- Datum: the leading edge, and the flat underside of an unmanned aircraft's wing.
- The rib holds the wing's shape between two stronger ribs and carries about 30 N of lift.
- Spar sleeve: 39 mm tube, 112 aft and 22.5 up, bonded in.
- Sixteen round leads of up to 4 mm pass at 146 aft, 20 up, four by four in a bundle 16.6 mm square.
- Bottom skin: 1 mm, flat, turning up at the nose.
- Top skin: 0.8 mm, its outside 48.5 mm up at the spar. The rest of its smooth curve stands 10 mm up at the leading edge, 36.3 at 25 aft, 43.9 at 50, 46.5 at 150, 40.6 at 200 and 29.2 at the rear web. From 12 mm aft it is lined with 3 mm of foam.
- A strip 0.8 mm thick lines the skins' nose as far as 9.5 mm aft, and the rib must back it.
- The rear web's front face stands 269 aft.
- Ten a year, kept dry inside the wing.

At 30 N the rib is nearly unloaded, so its outline matters more than its strength. Plywood of 3 mm stands up by itself, gives glue an edge to hold and comes off the laser ready to fit, once the char is sanded off its edges for the glue.

The top edge passes under the foam but fills the nose right up to the strip, so it steps down about 11 mm behind the leading edge. There the rib works as an anvil when the skins are pressed on.

The sleeve's hole is 39.2 mm, which leaves only about 2 mm of wood above and below it. That is acceptable because the bonded sleeve bridges the gap, but the rib needs care until then. The cable hole is 20 mm square with 6 mm corners. Two tapered slots, one ahead of the spar and one behind the cables, take out wood that does nothing.

The model, in CadQuery:

```python
"""Wing rib 220, named for its distance from the aircraft's middle.

It is drawn flat: X runs aft and Y up, with the leading edge at x = 1000 and the flat underside at y = 828.
"""

import math
import cadquery as cq

SEAM = 0.09  # each skin stands back from a joint by half a glue line
BOND = 0.15  # glue line over the rib, and between the nose strip and the skins
RIB = 3
FIT = 0.1  # on each side of a tab or tube in its slot
WING_Z, NOSE_R = 828, 10  # flat underside, and the radius that turns it up into the leading edge
SKIN_R = 11
TOP_WALL, BOTTOM_WALL = 0.8, 1.0
CORE_T = 3
STRIP_T = 0.8
STRIP_REACH = 9.5
WING_LE = 1000
BOX_X = 1272
CENTRE = [(0, 24, 868, 1700), (110, 25, 866, 1640), (200, 31, 858, 1470), (330, 39, 851, 1378), (480, 42, 848, 1355), (530, 42, 848, 1355)]  # y, camber, height at the rear spar, trailing edge
SPAR = (1112, 850.5)
SLEEVE_D = 39
CABLE_X = 1146
CABLE_Z = 848
CABLE_WAY = 20


def sin(a):
    return math.sin(math.radians(a))


def cos(a):
    return math.cos(math.radians(a))


def polar(r, a, about=(0, 0)):
    return about[0] + r * cos(a), about[1] + r * sin(a)


def lever(a, ra, b, rb):
    """The plate round two circles."""
    way = math.degrees(math.atan2(b[1] - a[1], b[0] - a[0]))
    open_ = math.degrees(math.acos((ra - rb) / math.dist(a, b)))
    big, small = [polar(ra, way + t, a) for t in (open_, 180, -open_)], [polar(rb, way + t, b) for t in (-open_, 0, open_)]
    return (
        cq.Workplane("XY")
        .moveTo(*big[0])
        .threePointArc(big[1], big[2])
        .lineTo(*small[0])
        .threePointArc(small[1], small[2])
        .close()
        .extrude(RIB)
    )


def row_at(rows, u):
    """The sizes at u, on smooth curves through the rows that never overshoot them."""
    def rate(i, c):
        return (rows[i + 1][c] - rows[i][c]) / (rows[i + 1][0] - rows[i][0])

    def slope(i, c):
        p, q = rate(max(i - 1, 0), c), rate(min(i, len(rows) - 2), c)
        return 2 * p * q / (p + q) if p * q > 0 else 0

    k = min(max(sum(r[0] <= u for r in rows) - 1, 0), len(rows) - 2)
    h = rows[k + 1][0] - rows[k][0]
    t = (u - rows[k][0]) / h
    return [(1 + 2 * t) * (1 - t) ** 2 * rows[k][c] + t * (1 - t) ** 2 * h * slope(k, c) + t * t * (3 - 2 * t) * rows[k + 1][c] + t * t * (t - 1) * h * slope(k + 1, c)
            for c in range(1, len(rows[0]))]


LE_Z = WING_Z + NOSE_R
CHORDWISE = [(1 - cos(a)) * 0.7 + 0.3 * (a / 90) ** 2 for a in range(0, 91, 5)]


def foil_curve(x0, x1, camber, end, depth=0):
    """One side of an aerofoil's fixed part: from the leading edge at x0 to the height end at x1, depth under the skin."""
    def at(u):
        return cq.Vector(x0 + (x1 - x0) * u, 2.82 * camber * math.sqrt(u) * (1 - u) * (1 - u / 4) + end * u)

    points = [(x0 + depth, 0)]
    for u in CHORDWISE[1:]:
        way = (at(u + 1e-5) - at(u - 1e-5)).normalized()
        p = at(u) + (cq.Vector(way.y, -way.x) * depth if u < 0.999 else cq.Vector(0, -depth / way.x))
        points.append((p.x, p.y))
    return points


def wing_top(y, depth=0):
    camber, height = row_at(CENTRE, y)[:2]
    return [(x, LE_Z + max(z, SEAM)) for x, z in foil_curve(WING_LE, BOX_X - SEAM, camber, height - LE_Z, depth)]


def wing_room(y0, y1, x0, x1, inset=0, core=0):
    """The room inside the wing between two stations, less a glue line, from x0 to x1."""
    depth, floor = TOP_WALL + core + BOND + inset, WING_Z + BOTTOM_WALL + SEAM + inset
    top = [(max(p[0], q[0]), min(p[1], q[1])) for p, q in zip(wing_top(y0, depth), wing_top(y1, depth))]
    top[0] = top[0][0] + BOTTOM_WALL - TOP_WALL, top[0][1]
    x, r = top[0][0], top[0][1] - floor + SKIN_R - NOSE_R
    room = (
        cq.Workplane("XY")
        .spline(top, parameters=list(range(len(top))))
        .lineTo(top[-1][0], floor)
        .lineTo(x + r, floor)
        .threePointArc(polar(r, 225, (x + r, floor + r)), top[0])
        .close()
        .extrude(RIB)
    )
    return room.intersect(cq.Workplane("XY", origin=(x0, 0, 0)).box(x1 - x0, 2000, RIB, centered=False))


RIB_NOSE = STRIP_REACH + 0.5


def rib_blank(y0, y1):
    """A rib's nose backs the nose strip. The core ends at a rib that carries bolts."""
    nose = wing_room(y0, y1, WING_LE, WING_LE + RIB_NOSE + 1.5, inset=STRIP_T + BOND)
    body = wing_room(y0, y1, WING_LE + RIB_NOSE + 1, BOX_X - RIB - FIT, core=CORE_T + SEAM)
    return body.union(nose)


def make_rib(y):
    spar_hole = cq.Workplane("XY").center(*SPAR).circle(SLEEVE_D / 2 + FIT).extrude(RIB)
    cable_way = (
        cq.Workplane("XY")
        .center(CABLE_X, CABLE_Z)
        .rect(CABLE_WAY, CABLE_WAY)
        .extrude(RIB)
        .edges("|Z")
        .fillet(6)
    )
    return (
        rib_blank(y, y + RIB)
        .cut(spar_hole)
        .cut(cable_way)
        .cut(lever((WING_LE + 26, 845), 8, (SPAR[0] - 38, 849), 12))
        .cut(lever((1194, 845), 9, (1240, 841), 6))
    )


result = make_rib(220)
```
